Our robot's whip antenna needs a post on the rear deck that lifts its foot at least 100 mm above the deck, for radio range.

Datum is the post's axis on the deck's top face, with x forward and y left.
- The deck is 8 mm thick. It has 5.5 mm holes at (-9, -7) and (9, 7), and a 13 mm cable hole on the axis.
- On top comes a 4 mm plate with the same two screw holes. It carries the antenna 56 mm behind and 26 mm to the right of the axis.
- A 3 mm coax comes up through the deck and must leave the post towards the rear, through an M10 cable gland, at a height of about 40 mm.

A branch may pull with 50 N at the whip's top, 343 mm above the deck. The post stands in rain, and no water may reach the hull through it. One per robot, 100 a year.

A bent bracket would leave the cable open to the weather. A solid bar with a bore shelters it and needs hardly any machining, so I saw 30 × 30 mm square bar in 6061 to 112 mm, drill it in a jig and anodise it.

The 13 mm bore continues the deck's cable hole. At 40 mm height a 10 mm hole for the gland meets it from the rear. The wall there is 8.5 mm thick, enough for the gland's thread. The gland seals only the cable, and rain would creep between the bare end faces into the bore. So the post is bedded in sealant on the deck, and the plate on the post.

Each end has two M5 threads, 11 mm deep, at the places of the deck's and the plate's holes. They lie on a diagonal, which leaves 2.4 mm of metal between thread and bore.

The branch's 50 N makes 17 N m at the foot. The bored section has 4,400 mm³, so the stress is 4 MPa. The width is set by the bore and the screws beside it, not by strength.

CAD program (CadQuery, mm):

```python
"""Antenna post."""

import cadquery as cq

PITCH = {2.5: 0.45, 3: 0.5, 4: 0.7, 5: 0.8, 6: 1, 8: 1.25, 10: 1.5}  # ISO 261 coarse

WHIP_POST = (30, 30, 112)
WHIP_POST_SCREWS = [(-9, -7), (9, 7)]


def tapped(body, level, way, points, m, depth):
    """Blind threads, with the core hole two pitches deeper."""
    plane = cq.Workplane("XY", origin=(0, 0, level))
    for d, deep in ((m, depth), (m - PITCH[m], depth + 2 * PITCH[m])):
        body = body.copyWorkplane(plane).pushPoints(points).circle(d / 2).cutBlind(way * deep)
    return body


post = (
    cq.Workplane("XY")
    .box(*WHIP_POST, centered=(True, True, False))
    .faces(">Z")
    .workplane(origin=(0, 0, WHIP_POST[2]))
    .hole(13)
)
post = tapped(post, 0, 1, WHIP_POST_SCREWS, 5, 11)
post = tapped(post, WHIP_POST[2], -1, WHIP_POST_SCREWS, 5, 11)
post = (
    post.copyWorkplane(cq.Workplane("YZ", origin=(-WHIP_POST[0] / 2, 0, 40)))
    .circle(10 / 2)
    .cutBlind(WHIP_POST[0] / 2)
)

result = post
```
